The hub of a folding drum throne joins three legs, 120 degrees apart, to a centre tube and carries the seat's weight into them. Taking the top face as datum, a 42 mm collar rests there with 1,471 N and hangs a 30 mm skirt 20 mm down inside; below the skirt the hub is pressed on a 25.04 mm tube, and each leg turns on a 5 mm rivet 33 mm below the datum and 29.5 mm from the axis, between two straps whose inner faces are 14 mm apart with a 1 mm washer inside each. A runner, clamped to the tube lower down, is braced to the legs, which lift it with about 300 N. The worst leg pushes its rivet 1,290 N inward and 720 N upward, the throne lives on stages and in vans, and 5,000 hubs are needed a year.

Three ears on a round body, needed 5,000 times, suit an aluminium A380 die casting, powder coated and then bored and drilled, so that no coat narrows the holes.

The ears are 12 mm wide, which fills the 14 mm between the straps less two washers. A core from below hollows each one and leaves walls of about 3.4 mm at the rivet. The leg's 1,480 N resultant then bears at 1,480/(2 × 3.4 × 5) = 44 N/mm², low for this alloy.

The body is about 36 mm across and 41.5 mm high. Its upper part opens to 30.6 mm for the skirt, with draft. The lowest 21 mm is bored to 25 mm, 0.04 mm under the tube, with a 1 mm lead-in. The collar stands on the rim, so of the player's weight only the runner's lift, about 300 N, passes through the press fit. Rivet holes are 5.2 mm, so the pins go in freely.

The part in OpenSCAD (millimetres):

```openscad
// Hub. z = 0 is its underside, so the brief's datum, the top face, is at z = 41.5; the heights in HUB_Z and HUB_PIVOT are from the floor.

$fn = 96;
eps = 0.01;

SEAT_BORE = 25;
HUB_D = 36;
HUB_Z = 166.5;
HUB_H = 41.5;
EAR_W = 12;
EAR_H = 19;
EAR_OUT = 39;
EAR_R = 10.5;
EAR_BLEND = 3.5;
EAR_CORE_W = 5.5;
EAR_CORE_H = 14.5;
EAR_DRAFT = 1.2;
EAR_CORE_DRAFT = 2.5;
SKIRT_D = 30;
SKIRT_H = 20;
HUB_SEAT_H = HUB_H - SKIRT_H - 0.5;
LEGS = [90, 210, 330];
RIVET_HOLE = 5.2;
HUB_PIVOT = [29.5, 0, 175];
DRAFT = 1.5;

function arc(x, y, r, from, to, steps = $fn / 4) =
    [for (i = [0 : steps])
        let (a = from + (to - from) * i / steps)
        [x + r * cos(a), y + r * sin(a)]];

// Half profile from z = bottom to h: a wall that leans in from r at z = 0, rounded into a flat top.
function drafted_profile(r, h, draft, fillet, bottom = 0) = concat(
    [[0, bottom], [r - bottom * tan(draft), bottom]],
    arc(r - (h - fillet) * tan(draft) - fillet / cos(draft), h - fillet, fillet, draft, 90),
    [[0, h]]
);

// The hollows in the underside of the hub's ears.
module ear_cores() {
    inner = HUB_D / 2 + EAR_CORE_W / 2;
    outer = EAR_OUT - 4 - EAR_CORE_W / 2;
    for (way = LEGS)
        rotate(way)
            hull()
                for (x = [inner, outer])
                    translate([x, 0, 0])
                        rotate_extrude()
                            polygon(drafted_profile(EAR_CORE_W / 2, EAR_CORE_H, EAR_CORE_DRAFT, 1, -eps));
}

module skirt_room() {
    r = SKIRT_D / 2 + 0.3;
    h = HUB_H - HUB_SEAT_H + eps;
    fillet = 0.8;
    translate([0, 0, HUB_SEAT_H])
        rotate_extrude()
            polygon(concat(
                [[0, 0]],
                arc(r + fillet * tan(DRAFT) - fillet / cos(DRAFT), fillet, fillet, -90, -DRAFT),
                [[r + h * tan(DRAFT), h], [0, h]]
            ));
}

// The fillet between the top of an ear and the hub's wall, as a full ring.
module ear_blend() {
    lean = atan(0.6 / HUB_H);
    z = EAR_H + EAR_BLEND;
    r = HUB_D / 2 + 0.3 - z * tan(lean) + EAR_BLEND / cos(lean);
    rotate_extrude()
        polygon(concat(
            [[0, EAR_H - 1], [r, EAR_H - 1]],
            arc(r, z, EAR_BLEND, 270, 180 + lean),
            [[0, z - EAR_BLEND * sin(lean)]]
        ));
}

module ear() {
    top = EAR_H + EAR_BLEND + 1;
    w_bottom = EAR_W / 2 + tan(EAR_DRAFT);
    w_top = EAR_W / 2 - top * tan(EAR_DRAFT);
    intersection() {
        union() {
            rotate([90, 0, 0])
                linear_extrude(2 * EAR_W, center = true)
                    polygon(drafted_profile(EAR_OUT, EAR_H, EAR_DRAFT, EAR_R));
            ear_blend();
        }
        // The drafted sides, which also bound the blend.
        rotate([90, 0, 90])
            linear_extrude(EAR_OUT + 1)
                polygon([[-w_bottom, -1], [w_bottom, -1], [w_top, top], [-w_top, top]]);
    }
}

module hub_casting() {
    difference() {
        union() {
            cylinder(h = HUB_H, r1 = HUB_D / 2 + 0.3, r2 = HUB_D / 2 - 0.3);
            for (way = LEGS)
                rotate(way) ear();
        }
        ear_cores();
        skirt_room();
    }
}

module seat_bore() {
    translate([0, 0, -eps])
        cylinder(h = HUB_H + eps, d = SEAT_BORE);
    translate([0, 0, -eps])
        cylinder(h = 1 + eps, r1 = SEAT_BORE / 2 + 0.3 * (1 + eps), r2 = SEAT_BORE / 2);
}

module rivet() {
    translate([HUB_PIVOT.x, 0, HUB_PIVOT.z - HUB_Z])
        rotate([90, 0, 0])
            cylinder(h = EAR_W + 2, d = RIVET_HOLE, center = true);
}

module hub() {
    difference() {
        hub_casting();
        seat_bore();
        for (way = LEGS)
            rotate(way) rivet();
    }
}

hub();
```
